Between a floor cabinet and the console above it, an exhibit needs a dark, recessed neck that hides the gap. Both boxes are fixed to the column, so the neck carries no load. From the column's front face, the cabinet's top is 325 mm deep and 380 mm wide, at 690 mm above the floor. The console's underside is 435 mm deep and 390 mm wide, at 795 mm. The neck goes in from the side once both are in place. One is made a year, for indoor use.

With no load to carry, this is just a skin: a ring 105 mm high with 4 mm walls, open at top and bottom where the boxes close it. At 300 x 290 mm it stands 40 mm back from the cabinet's flanks and 35 mm from its front edge, so it reads as a shadow gap.

The corners are cut off by 25 mm, which makes eight sides. In plywood that would mean eight mitred joints for one small piece. Printed in PA12 it comes out whole, needs no tool and only has to be painted.

Its height equals the gap, with no clearance, so its edges are sanded until it slides in. Glue on the cabinet's top then keeps it in place.

The part in build123d (millimetres):

```python
"""Waist: the neck between cabinet and console.

z = 0 is the cabinet's top, 690 above the floor. The origin is the ring's middle, 145 in front of the column's face, and +y points to the column.
CONSOLE and CABINET are the boxes' outlines as (y, z), from the column's middle and the floor."""

import math
from build123d import *

BASE_TUBE = (80, 40)
BASE_Z = 55
THICK_PLATE = 12
SHEET = 2
BASE_TOP = BASE_Z + BASE_TUBE[1] / 2
BLOCK_Z = BASE_TOP + THICK_PLATE
SHELL_Z = BLOCK_Z + SHEET + 1  # the cabinet's lower edge, above the floor
FACE_Y = 160
PRINT_WALL = 4
CONSOLE = [(-595, 795), (-FACE_Y, 795), (-FACE_Y, 1388), (-595, 1110)]
WAIST = (300, 290)
CABINET = [(-410, SHELL_Z), (-FACE_Y, SHELL_Z), (-FACE_Y, 690), (-485, 690), (-548, 600)]


def inset(points, by):
    """An anticlockwise outline with its edges moved inward: by is one distance, or one for each edge."""
    by = by if isinstance(by, list) else [by] * len(points)
    moved = []
    for k, point in enumerate(points):
        before, here, after = (Vector(*points[j % len(points)][:2]) for j in (k - 1, k, k + 1))
        a, b = (here - before).normalized(), (after - here).normalized()
        turn = a.cross(b).Z
        corner = here + (b * by[k - 1] - a * by[k]) / turn
        moved.append((corner.X, corner.Y, *(radius - math.copysign(by[k], turn) for radius in point[2:])))
    return moved


def profile(points, z=0, plane=Plane.XY):
    """A closed outline; a corner's third number is its radius."""
    with BuildSketch(plane.offset(z)) as sketch:
        Polygon(*(point[:2] for point in points), align=None)
        for x, y, *radius in points:
            if radius:
                fillet(sketch.vertices().sort_by_distance((x, y, 0))[0], radius[0])
    return sketch.sketch


def clipped(half_x, half_y, clip):
    """A rectangle with its corners cut off at 45 degrees."""
    right = [(half_x - clip, -half_y), (half_x, clip - half_y), (half_x, half_y - clip), (half_x - clip, half_y)]
    return right + [(-x, -y) for x, y in right]


def pocket(points, bottom, top):
    extrude(profile(points, bottom), top - bottom, dir=(0, 0, 1), mode=Mode.SUBTRACT)


outline = clipped(WAIST[0] / 2, WAIST[1] / 2, 25)
with BuildPart() as waist:
    extrude(profile(outline), CONSOLE[0][1] - CABINET[2][1])
    pocket(inset(outline, PRINT_WALL), 0, CONSOLE[0][1] - CABINET[2][1])

result = waist.part
```
